The dust container of a robot vacuum cleaner (200,000 a year) lifts out of a well of 89.4 x 67.4 mm that tapers by 1 degree, with corner radii of 16.7 mm in front and 6.7 mm behind, and with recesses at both ends for hinge, latch and fingers; it needs room for 150 ml, is rinsed, and must not go in backwards. From the well's centre, with heights from the floor, it stands on ribs at 15.5 mm over a 52 x 5 mm suction slot 20 mm ahead, sealed by foam, and a foam ring of 27 mm bore meets its rear wall at 32.5 mm, inside which a 60 x 37 mm filter, with its felt 4 mm thick at mid-height and thickening upward by 1.6 degrees, slides in from above. A cover closes it at 57 mm: its 7.6 mm wide knuckle turns on a 2 mm pin, its tail knurled to 2.12 mm, at one end, 47.2 mm out, 8 mm ahead and 55.3 mm high, and its latch, as far ahead and with its barb reaching in to 45.3 mm from the centre, hooks under a catch at 46 mm at the other end, while fingers reach in at both ends, 12 mm behind centre.

I follow the well with 0.7 mm of play: 88 x 66 mm at the rim, with corners of 16 mm in front and 6 mm behind. Turned round, the sharp corners meet the well's large radii and the bin stays out. With 1.3 mm walls it holds about 190 ml besides chimney and filter. Polypropylene is light, takes rinsing and survives being dropped.

Dust would fall back through a plain hole in the floor when the fan stops. So a chimney rises from the slot to 51 mm; some 155 ml of the room lies below its mouth. The 150 ml that the bin must take reach to about 50 mm; a chimney of 36 mm would have only some 85 ml below its mouth, and what lies above could fall back. Between mouth and cover 6 mm stay free for the air to turn. The chimney has 0.6 degrees of draft, which leaves its mouth 4.3 mm wide; 1 degree would pinch it to 3.8 mm. The filter's rails end at 40 mm. The rear wall has a 26 mm window within the foam ring, and two rails in front of it press the filter on the wall.

Two ears carry the hinge pin. Opposite, two short ribs end at 46 mm as the latch's catch. Ledges 1.6 mm proud give the fingers something to lift by. The hinge holes and the window point the same way, so one slide forms them all.

CAD program (FreeCAD, mm):

```python
"""Dust bin. z counts from the floor under the robot and -y is ahead; the well's centre lies at x = 0, y = 3."""

import FreeCAD as App
import Part
from FreeCAD import Vector
from math import radians, tan

WALL = 1.5
DRAFT = 1.0
RIB_DRAFT = 0.6
KNURL_SEAT = 2.04
SLOT_Y = -17
SLOT = (52, 5)
BIN_Y, BIN, BIN_Z, BIN_RIM, BIN_WALL = 3, (88, 66), 15.5, 57, 1.3
BIN_CORNERS = (16, 6)  # front and rear: turned round, the bin doesn't enter its well
FINGER_Y = 15
GRIP = (1.6, 14)
LATCH_Y = -5
CHIMNEY_TOP = 51  # some 155 ml lie below it
RAIL_TOP = 40
WINDOW_D = 26
HINGE_OFF = 3.2
EAR_Y = 5.6
HINGE_X, HINGE_Z = -BIN[0] / 2 - HINGE_OFF, BIN_RIM + WALL - HINGE_OFF  # the open cover lies flat on the bin's end wall
CATCH_X = 46.2
CATCH_Z = 46
FILTER = (60, 37)
FILTER_T = 2.5
FELT_T = 1.5
FELT_SQUEEZE = 0.25
FILTER_WEDGE = DRAFT + RIB_DRAFT  # the frame tapers as the gap between wall and rails does
FAN_Z = 32.5
Y_DIR, Z_DIR = Vector(0, 1, 0), Vector(0, 0, 1)


def lean(rise, angle=DRAFT):
    return abs(rise) * tan(radians(angle))


def drafted(outline, root, tip, draft=DRAFT):
    """Lofts an outline from the height root to the height tip, narrowing by the draft."""
    return Part.makeLoft([outline(root, 0), outline(tip, -lean(tip - root, draft))], True, True)


def pad(at, size, corners=None):
    """Rectangle, sharp or with front and rear corner radii, as a function of height and growth."""

    def wire(z, grow):
        x0, x1 = at[0] - size[0] / 2 - grow, at[0] + size[0] / 2 + grow
        y0, y1 = at[1] - size[1] / 2 - grow, at[1] + size[1] / 2 + grow
        if not corners:
            return Part.makePolygon([Vector(x0, y0, z), Vector(x1, y0, z), Vector(x1, y1, z),
                                     Vector(x0, y1, z), Vector(x0, y0, z)])
        f, r = corners[0] + grow, corners[1] + grow
        return Part.Wire([
            Part.makeLine(Vector(x0 + f, y0, z), Vector(x1 - f, y0, z)),
            Part.makeCircle(f, Vector(x1 - f, y0 + f, z), Z_DIR, 270, 360),
            Part.makeLine(Vector(x1, y0 + f, z), Vector(x1, y1 - r, z)),
            Part.makeCircle(r, Vector(x1 - r, y1 - r, z), Z_DIR, 0, 90),
            Part.makeLine(Vector(x1 - r, y1, z), Vector(x0 + r, y1, z)),
            Part.makeCircle(r, Vector(x0 + r, y1 - r, z), Z_DIR, 90, 180),
            Part.makeLine(Vector(x0, y1 - r, z), Vector(x0, y0 + f, z)),
            Part.makeCircle(f, Vector(x0 + f, y0 + f, z), Z_DIR, 180, 270),
        ])

    return wire


def oval(at, size):
    """Slot along x, as a function of height and growth."""

    def wire(z, grow):
        x, y = at
        half = (size[0] - size[1]) / 2
        r = size[1] / 2 + grow
        return Part.Wire([
            Part.makeLine(Vector(x - half, y - r, z), Vector(x + half, y - r, z)),
            Part.makeCircle(r, Vector(x + half, y, z), Z_DIR, -90, 90),
            Part.makeLine(Vector(x + half, y + r, z), Vector(x - half, y + r, z)),
            Part.makeCircle(r, Vector(x - half, y, z), Z_DIR, 90, 270),
        ])

    return wire


def bin_outline(grow=0.0):
    return pad((0, BIN_Y), (BIN[0] + 2 * grow, BIN[1] + 2 * grow), [r + grow for r in BIN_CORNERS])


BIN_BACK = BIN_Y + BIN[1] / 2 - BIN_WALL - lean(BIN_RIM - BIN_Z - BIN_WALL)  # inside of the rear wall, at the floor

rail_y = BIN_BACK - (FILTER_T - lean(FILTER[1] / 2, FILTER_WEDGE) + FELT_T - FELT_SQUEEZE) - 0.7

dust_bin = drafted(bin_outline(), BIN_RIM, BIN_Z)
dust_bin = dust_bin.makeFillet(1.5, [e for e in dust_bin.Edges if e.CenterOfMass.z < BIN_Z + 0.1])
lugs = []
for side in (1, -1):
    lugs.append(drafted(pad((HINGE_X + 0.7, LATCH_Y + side * EAR_Y), (6.2, 2.8)), BIN_RIM, HINGE_Z - 2.4))
    lugs.append(drafted(pad((CATCH_X - 1.3, LATCH_Y + side * 2), (3, 1.4)), BIN_RIM, CATCH_Z, RIB_DRAFT))
    lugs.append(drafted(pad((side * BIN[0] / 2, FINGER_Y), (2 * GRIP[0], GRIP[1]), (1, 1)), BIN_RIM, BIN_RIM - WALL))
dust_bin = dust_bin.multiFuse(lugs).removeSplitter()
dust_bin = dust_bin.cut(drafted(bin_outline(-BIN_WALL), BIN_RIM, BIN_Z + BIN_WALL))

# chimney, so that dust below its mouth can't fall back, and the rails that press the filter on the rear wall
chimney = oval((0, SLOT_Y), (SLOT[0] + 2 * BIN_WALL, SLOT[1] + 2 * BIN_WALL))
dust_bin = dust_bin.fuse(drafted(chimney, BIN_Z + BIN_WALL, CHIMNEY_TOP, RIB_DRAFT))
dust_bin = dust_bin.cut(drafted(oval((0, SLOT_Y), SLOT), BIN_Z, CHIMNEY_TOP, RIB_DRAFT))
for side in (1, -1):
    web = pad((side * (FILTER[0] / 2 + 0.9), rail_y + 2.1), (1.4, 5.6))
    lip = pad((side * (FILTER[0] / 2 - 0.6), rail_y), (4.4, 1.4))
    for outline in (web, lip):
        dust_bin = dust_bin.fuse(drafted(outline, BIN_Z + BIN_WALL, RAIL_TOP, RIB_DRAFT)).removeSplitter()

dust_bin = dust_bin.cut(Part.makeCylinder(WINDOW_D / 2, 8, Vector(0, BIN_BACK - 4, FAN_Z), Y_DIR))
dust_bin = dust_bin.cut(Part.makeCylinder(KNURL_SEAT / 2, 20, Vector(HINGE_X, LATCH_Y - 10, HINGE_Z), Y_DIR))

result = dust_bin.removeSplitter()
Part.show(result)
```
